Please design the insulating insert inside our 400 V wall socket. Depths count from the collar's rim.

- **Plug:** five pins 72° apart on a 26.5 mm circle, earth 7 mm, others 5. Its shroud enters 37 mm, round an insert of 44.8 to 47.3 mm.
- **Brass sleeves, from behind:** mouths at 14.5 mm (earth), 17.5 (neutral, next anticlockwise from the front) and 20.5 (phases); shoulders at 40.5; 7.3 mm over the sprung fingers and 10 over the shoulder, earth 2 more.
- **Socket body:** a ledge at 38.5 mm, opening 42 mm.
- **Rear carrier:** an 11 mm socket round each sleeve (earth 13), floor at 40.8. Its 10.8 mm centre boss ends at 15.65, with a 3.9 mm screw hole, head at 17.5.

Plugging load: 150 N either way. It must keep fingers off live metal and pass the 850 °C glow wire. Volume: 100,000 a year.

The insert must keep five poles apart, guide the shroud and pass on 150 N both ways. PA6-GF30 V0 is stiff and flame-retardant, and injection moulding forms every hole in one shot.

A solid insert would sink as it cools, so the 3 mm face carries tubes, webs and five T-ribs. Its outside runs from 45.8 mm to 45.1 at the ledge. The ribs land there on about 50 mm²: 150 / 50 = 3 MPa.

Each sleeve's chamber, 8 mm across at the front (earth 10), leaves 0.35 mm round the sprung fingers. The tube's rear end stops the sleeve's shoulder when a plug is pulled. It also enters the rear carrier's socket, which sets the angle.

Live mouths lie at least 11.5 mm behind entry holes of about 6.4 mm. The wells, 4.5 mm deep, add nothing to the surface path between two live mouths: each shortens its hole by as much as its own wall gives back. By the front that path is at least 16 + 9 + 19 = 44 mm. The shortest path between live sleeves is at the rear, about 8 mm over the rim between two of the rear carrier's sockets; 400 V needs 6.3 mm at pollution degree 3.

A 3.5 × 13 mm screw forms its own thread in the central boss.

The part in build123d (millimetres):

```python
"""Front carrier."""

from collections import namedtuple
from math import radians, tan
from build123d import *

DRAFT = 0.6
PILOT_D = 2.8
BOSS_R = 3.6
SHORT_SCREW = 13
BORE_DEPTH = 38.5
LEDGE_T = 2
CARRIER_D, FACE_Z, CONTACT_R, PHASE_PIN, EARTH_PIN = 45.8, -1.5, 13.25, 5, 7  # IEC 60309-2 insert
WELL_D, WELL_DEPTH, FACE_T, GUIDE_W = 11.6, 4.5, 3, 8
Pole = namedtuple("Pole", "pin mouth_z terminal_l")
EARTH, NEUTRAL, PHASE = Pole(EARTH_PIN, -14.5, 24), Pole(PHASE_PIN, -17.5, 14), Pole(PHASE_PIN, -20.5, 14)
SCREW_AIMS = (90, 66, 90, 90, 114)  # each sleeve's turn about its own axis; the round tubes here don't show it
SHOULDER_Z, FLOAT = -BORE_DEPTH - LEDGE_T, 0.25
FINGER = 1
TUBE_WALL = 2.9
CHAMBER = 0.5  # room round the fingers for their spring and their spread
TIE_Z = -15.5
PLACES = [Location(place.position, aim) for place, aim in zip(PolarLocations(CONTACT_R, 5, -90), SCREW_AIMS)]
POLES = list(zip(PLACES, (EARTH, NEUTRAL, PHASE, PHASE, PHASE)))


def post(radius, start, end, draft=DRAFT):
    """A round post or core pin along z that narrows from start to end."""
    tip = radius - abs(end - start) * tan(radians(draft))
    return Solid.make_cone(radius, tip, abs(end - start), Plane((0, 0, start), x_dir=(1, 0, 0), z_dir=(0, 0, end - start)))


def pad(width, length, start, end, at=(0, 0), radius=0, draft=DRAFT):
    """A rib, block or pocket along z that narrows from start to end."""
    with BuildPart() as block:
        with BuildSketch(Plane((*at, start), x_dir=(1, 0, 0), z_dir=(0, 0, end - start))):
            RectangleRounded(width, length, radius) if radius else Rectangle(width, length)
        extrude(amount=abs(end - start), taper=draft)
    return block.part


inside = FACE_Z - FACE_T
with BuildPart() as carrier:
    with PolarLocations(CARRIER_D / 2 - 4, 5, 90):  # T-ribs that guide the plug's shroud
        add(pad(10, GUIDE_W, inside, -BORE_DEPTH))
    add(post(CARRIER_D / 2, inside, SHOULDER_Z) - post(CARRIER_D / 2 - 1.7, SHOULDER_Z, inside), mode=Mode.INTERSECT)
    with PolarLocations(CONTACT_R, 5, 90):
        add([pad(8.8, 2, inside, -BORE_DEPTH, (4.4, 0)), pad(2, 10, inside, -BORE_DEPTH)])
    add(post(CARRIER_D / 2, inside, FACE_Z))
    fillet(carrier.edges().sort_by(Axis.Z)[-1], 0.5)
    # Screw boss and a tube for each pole
    add(post(BOSS_R + 0.2, inside, TIE_Z))
    add([post(PILOT_D / 2, TIE_Z, TIE_Z + SHORT_SCREW - 1.2), post(3.2, FACE_Z, FACE_Z - 0.3, 20)], mode=Mode.SUBTRACT)
    for place, (pin, mouth_z, _) in POLES:
        with Locations(place):
            add(post(pin / 2 + TUBE_WALL, SHOULDER_Z, inside, -DRAFT))
            if pin == PHASE_PIN:
                add(post(WELL_D / 2 + 1.3, inside, FACE_Z - WELL_DEPTH - 1.5))
                add(post(WELL_D / 2, FACE_Z, FACE_Z - WELL_DEPTH, 2), mode=Mode.SUBTRACT)
            else:
                add(post(WELL_D / 2, FACE_Z, FACE_Z - 2, 48), mode=Mode.SUBTRACT)
            add([post(pin / 2 + 0.75, FACE_Z, mouth_z), post(pin / 2 + FINGER + CHAMBER, mouth_z + 2 * FLOAT, SHOULDER_Z, -DRAFT)], mode=Mode.SUBTRACT)

result = carrier.part
```
